A small drive screw turns in two ball bearings, and a flange below them stops it moving up. This part stops it moving down. Heights are from the top face of the upper bearing's inner ring, in mm.

- The screw has a 4 mm journal up to 7.6, with a groove 3.6 across and 2.2 wide centred at 4.0. Above the journal it narrows to 3.
- Only the inner ring may be touched: 4 bore, 5.2 outside. A fixed ring with a 7.8 bore surrounds it up to 2.0.
- Four fixed screw heads reach in to 7.1 from the axis.
- A nut comes down to 9.2.
- Thrust: 19 N in use, 56 N in a jam. No torque passes through.
- It turns at up to 4500 rpm and must be removable, and set without end play.

The drives need 100 a year.

End play has to be taken out at assembly, so the screw is held up with its flange against the lower bearing while the part is pressed down on the upper one and clamped where it sits. It is a slit collar of 303 stainless, turned from both ends.

A neck 5.2 mm across reaches 2.2 mm down inside the fixed ring and touches only the inner ring. The body above it is 12.5 mm across and clears the fixed ring by 0.2 mm and the screw heads by 0.85 mm. The top, with its small hub, is at 8.3 mm, under the nut.

A 0.5 mm slit runs across the bore and leaves a thin hinge of about 1.25 mm. An M1.6 screw closes it on the journal.

An M2 set screw enters the groove at any angle. Its flat point is 1 mm across with a 45° chamfer, and the groove is only 0.2 mm deep. If the clamp slipped, the chamfer would meet the groove's edge after about 0.4 mm.

CAD program (build123d, mm):

```python
"""Collar. Clamps the lead screw's journal above the bearings and passes the screw's downward thrust to them; its set screw locks it. It carries no torque. Here z = 0 is the underside of the body, 2.2 above the top face of the bearing's inner ring."""

from build123d import *

ADD = Mode.ADD
CUT = Mode.SUBTRACT
LEAD_IN = 0.3
SLIT_W = 0.5
BLOCK_TOP = 39
PLATE_T = 3.5
PLATE_TOP = BLOCK_TOP + PLATE_T
BEARING_BORE = 4
BEARING_RING = 5.2
RETAINER_SUNK = 1.9
BEARING_TOP = PLATE_TOP - RETAINER_SUNK
COLLAR_D, COLLAR_H, COLLAR_Z, HUB_D, HUB_H = 12.5, 5.5, 42.8, 5.6, 0.6
CLAMP_OFFSET = 3.7
CLAMP_SEAT = 1.7
GRUB_Z = 1.8
SLIT_END = -5  # the slit runs on past the bore and leaves a thin hinge
CLEAR = {1.6: 1.8, 2.5: 2.7, 3: 3.4, 6: 6.6}
CAP_HEAD = {1.6: (3, 1.6), 3: (5.5, 3)}


def V(pair):
    return Vector(*pair)


def outline(points, radius=0, rounded=None):
    with BuildSketch() as sketch:
        with BuildLine():
            Polyline(*points, close=True)
        make_face()
        if radius:
            corners = points if rounded is None else rounded
            fillet([v for v in sketch.vertices() if any((Vector(v) - V(c)).length < 1e-4 for c in corners)], radius)
    return sketch.sketch


def window(x0, x1, y0, y1, radius=0):
    return outline([(x0, y0), (x1, y0), (x1, y1), (x0, y1)], radius)


def upright(sketch, z0, z1, mode=ADD):
    extrude(Plane.XY.offset(z0) * sketch, z1 - z0, dir=(0, 0, 1), mode=mode)


def bore(at, way, d, depth):
    with Locations(Plane(at, z_dir=way)):
        Cylinder(d / 2, depth, align=(Align.CENTER, Align.CENTER, Align.MIN), mode=CUT)


def revolved(points):
    """A turned shape from its (radius, z) corners."""
    revolve(Plane.XZ * outline(points), Axis.Z)


COLLAR_LAND = COLLAR_Z - BEARING_TOP  # reaches down to the upper bearing's inner ring
CLAMP_AT = (CLAMP_OFFSET, -CLAMP_SEAT, COLLAR_H / 2)

r, hub, land, hole = COLLAR_D / 2, HUB_D / 2, BEARING_RING / 2, BEARING_BORE / 2
with BuildPart() as collar:
    revolved([(hole, -COLLAR_LAND), (land, -COLLAR_LAND), (land, 0), (r - LEAD_IN, 0), (r, LEAD_IN), (r, COLLAR_H - LEAD_IN), (r - LEAD_IN, COLLAR_H),
              (hub, COLLAR_H), (hub, COLLAR_H + HUB_H), (hole, COLLAR_H + HUB_H)])
    upright(window(SLIT_END, COLLAR_D, -SLIT_W / 2, SLIT_W / 2), -COLLAR_H, COLLAR_D, CUT)
    bore(CLAMP_AT, (0, -1, 0), CAP_HEAD[1.6][0] + 0.2, COLLAR_D)
    bore(CLAMP_AT, (0, 1, 0), CLEAR[1.6], CLAMP_SEAT)
    bore(CLAMP_AT, (0, 1, 0), 1.6, COLLAR_D)
    bore((0, 0, GRUB_Z), (0, -1, 0), 2, COLLAR_D)

result = collar.part
```
